- Needed: 150 a year, plus spares, since a hard hit may use one up.
- Job: end a robot's swivel by meeting a fixed block, and give way before the block or the turntable does.
- Heights are above the floor, radii from the swivel axis.
- Turntable: slot 30.15 mm wide, floor at radius 160, from 300 up to 358 mm, with M10 threads at 319 and 341. Inside radius 168 the slot's lower corners are rounded to 8 mm. Below 300 its face is flat at radius 168.
- Fixed neck inside: radius 166. Two rubber plugs in it, at 210 mm, stand out to radius 167.5.
- Fixed block: from radius 178 outward, top at 247 mm. The deck is at 171 mm, and a block foot beside it reaches 185.
- A 5 mm setting pin passes into the neck at 215 mm.
- The motor can press with 22 kN; the loaded arm arrives with about 1.3 kJ.

The dog is the part that should yield, so I want a ductile steel and a simple shape that is easy to renew. It is sawn from 35 mm square S235 bar and milled to 30 × 32 mm, 153 mm long, since rolled sides are too rough a fit for the slot.

The root fills the slot, so its flanks take the blow and the two sunk M10 screws only hold it in. The tail is milled to 24 mm, which puts it at radius 168 to 192: 2 mm clear of the neck, 0.5 mm clear of its plugs and 14 mm over the block. It ends at 200 mm, so it overlaps the block by 47 mm in height.

From the slot's lower end to the block's top is a lever of 53 mm. S235 of this thickness is sure of only 225 N/mm², so the tail yields fully at 24 × 30²/4 × 225/53 = 23 kN, just above the motor's 22. Whether it absorbs the whole 1.3 kJ must be tested.

A 5 mm hole at 215 mm takes the setting pin.

CAD program (CadQuery, mm):

```python
"""Swivel dog. z points outward from the slot's floor: z = 0 is at radius 160."""

import cadquery as cq

MASTER_D = 5
NECK_MASTER_Z = 215
DOG_Z = (200, 353)
DOG_W, DOG_T, DOG_TAIL, DOG_ROOT_Z = 30, 32, 24, 308  # its root lies in the turntable's slot
DOG_SCREWS_Z = (319, 341)
DOG_SUNK = 10.5
CLEAR = {3: 3.4, 4: 4.5, 5: 5.5, 6: 6.6, 8: 9, 10: 11, 12: 13.5}
SINK = {5: 9.5, 6: 11, 8: 14, 10: 17.5, 12: 19}  # counterbores for ISO 4762 heads

dog = (  # x is the height above the floor
    cq.Workplane("XZ")
    .moveTo(DOG_Z[0], DOG_T - DOG_TAIL)
    .lineTo(DOG_ROOT_Z, DOG_T - DOG_TAIL)
    .lineTo(DOG_ROOT_Z, 0)
    .lineTo(DOG_Z[1], 0)
    .lineTo(DOG_Z[1], DOG_T)
    .lineTo(DOG_Z[0], DOG_T)
    .close()
    .extrude(DOG_W / 2, both=True)
    .faces(">Z")
    .workplane(origin=(0, 0, DOG_T))
    .pushPoints([(x, 0) for x in DOG_SCREWS_Z])
    .cboreHole(CLEAR[10], SINK[10], DOG_SUNK)
    .faces(">Z")
    .workplane(origin=(0, 0, DOG_T))
    .pushPoints([(NECK_MASTER_Z, 0)])
    .hole(MASTER_D)
)

result = dog
```
